Where a 5.5 mm signal lead leaves a motor's plastic encoder cover, this piece closes the opening, presses the seal and holds the lead. It sits on a slanted face, 25° to the shaft and 17.8 mm long, about 22.7 mm wide at its front edge and 19.6 mm at its rear edge. From the middle of the front edge, the lead comes out square to the face at 10.5 mm, with a pilot hole for a 2.2 mm thread-forming screw 6.3 mm to each side of it. A rubber plate, 12 × 17.8 × 1 mm, lies round the lead on the face and needs 0.2 mm of squeeze. A hexagonal ring, 7.2 mm across flats and 2 mm long, is crimped on the jacket outside the rubber; a 50 N pull or a twist must stop there. Oil mist, up to 90 °C, 20,000 a year.

One moulding does all three jobs through steps in its underside. Glass-filled PBT stands oil and heat and stays stiff over the rubber.

- The first step is a recess of 12.4 × 18.2 mm, 0.8 mm deep. With the cap seated hard on the face, the 1 mm rubber is squeezed by exactly 0.2 mm, however tight the screws are.
- The next is a hexagonal pocket, 7.4 mm across flats and 2 mm deeper, which stops the ring from turning.
- Above it a ledge 1 mm thick remains, with a 5.8 mm hole for the lead. A 50 N pull shears it over roughly 24 mm², about 2 MPa.

Total thickness is therefore 0.8 + 2 + 1 = 3.8 mm. The hexagon's corners point at the screws and are rounded to 1 mm, which keeps 0.9 mm of wall to the screw holes.

The sides carry on those of the cover, and the front stands square to the shaft. All hollows open from below, so a plain two-part mould is enough.

The part in CadQuery (millimetres):

```python
"""Encoder cap."""

from math import cos, pi, radians, sin, tan
import cadquery as cq

FRAME = 38
LOBE_H = 11.7  # half the cover's width at FRAME / 2 from the shaft's axis
LOBE_SLOPE = 10
CAST_DRAFT, CORE_DRAFT = 1, 3
MOULD_DRAFT = 0.75
SLANT = 25
SLANT_X = 21
SLANT_L = 17.8
EXIT_U = 10.5  # the cable's place along the slanted face
CAP_T, CAP_SCREW_Y = 3.8, 6.3
BUSH_PLATE = (12, 17.8)
BUSH_T = 1
BUSH_SQUEEZE = 0.2
ENCODER_CRIMP = 7.2
CRIMP_L = 2
CRIMP_R = 1
CRIMP_PLAY, JACKET_PLAY = 0.2, 0.3
ENCODER_LEAD_D = 5.5


def lobe_y(x):
    """Half the width of the cover's front rim at x from the shaft's axis; its sides slope inward as x grows."""
    return LOBE_H + (FRAME / 2 - x) * tan(radians(LOBE_SLOPE))


def hexagon(across_flats, corner):
    """Two of its corners lie on X."""
    r = across_flats / 2 / cos(pi / 6)
    points = [(r * cos(i * pi / 3), r * sin(i * pi / 3)) for i in range(6)]
    return cq.Sketch().polygon(points + points[:1]).vertices().fillet(corner)


SLANT_FACE = cq.Plane((SLANT_X, 0, 0), (sin(radians(SLANT)), 0, cos(radians(SLANT))), (cos(radians(SLANT)), 0, -sin(radians(SLANT))))
CAP_SCREWS = [(EXIT_U, s * CAP_SCREW_Y) for s in (-1, 1)]


def cap_outside():
    """The cap carries on the outlet's sloping sides; its front stands square to the shaft."""
    outlines = []
    for n, front, back in ((0, 0, SLANT_L), (CAP_T, CAP_T * tan(radians(SLANT)), SLANT_L - 0.2)):
        half = [lobe_y(p.x) - p.z * tan(radians(MOULD_DRAFT)) for p in (SLANT_FACE.toWorldCoords((u, 0, n)) for u in (front, back))]
        points = [(front, -half[0]), (back, -half[1]), (back, half[1]), (front, half[0])]
        outline = cq.Sketch().polygon(points + points[:1]).vertices().fillet(0.8)
        outlines.append(outline.moved(cq.Location(cq.Vector(0, 0, n))))
    return cq.Workplane("XY").placeSketch(*outlines).loft(ruled=True)


def cap_hollow():
    """The recess that squeezes the bush, the crimp ring's pocket behind its ledge, and the holes for lead and screws."""
    lead = (
        cq.Workplane("XY")
        .center(EXIT_U, 0)
        .circle((ENCODER_LEAD_D + JACKET_PLAY) / 2 + CAP_T * tan(radians(CAST_DRAFT)))
        .extrude(CAP_T, taper=CAST_DRAFT)
    )
    plate = cq.Sketch().rect(BUSH_PLATE[0] + 0.4, BUSH_PLATE[1] + 0.4).vertices().fillet(1.7)
    recess = (
        cq.Workplane("XY")
        .placeSketch(plate.moved(cq.Location(cq.Vector(EXIT_U, 0, 0))))
        .extrude(BUSH_T - BUSH_SQUEEZE, taper=CORE_DRAFT)
    )
    crimp = hexagon(ENCODER_CRIMP + CRIMP_PLAY, CRIMP_R)
    pocket = (
        cq.Workplane("XY")
        .placeSketch(crimp.moved(cq.Location(cq.Vector(EXIT_U, 0, 0), cq.Vector(0, 0, 1), 90)))
        .extrude(BUSH_T - BUSH_SQUEEZE + CRIMP_L, taper=MOULD_DRAFT)
    )
    hollow = lead.union(recess).union(pocket)
    for x, y in CAP_SCREWS:
        hollow = hollow.union(cq.Workplane(obj=cq.Solid.makeCone(2.5 / 2, 2.4 / 2, CAP_T, pnt=cq.Vector(x, y, 0))))
    return hollow


result = cap_outside().cut(cap_hollow())
```
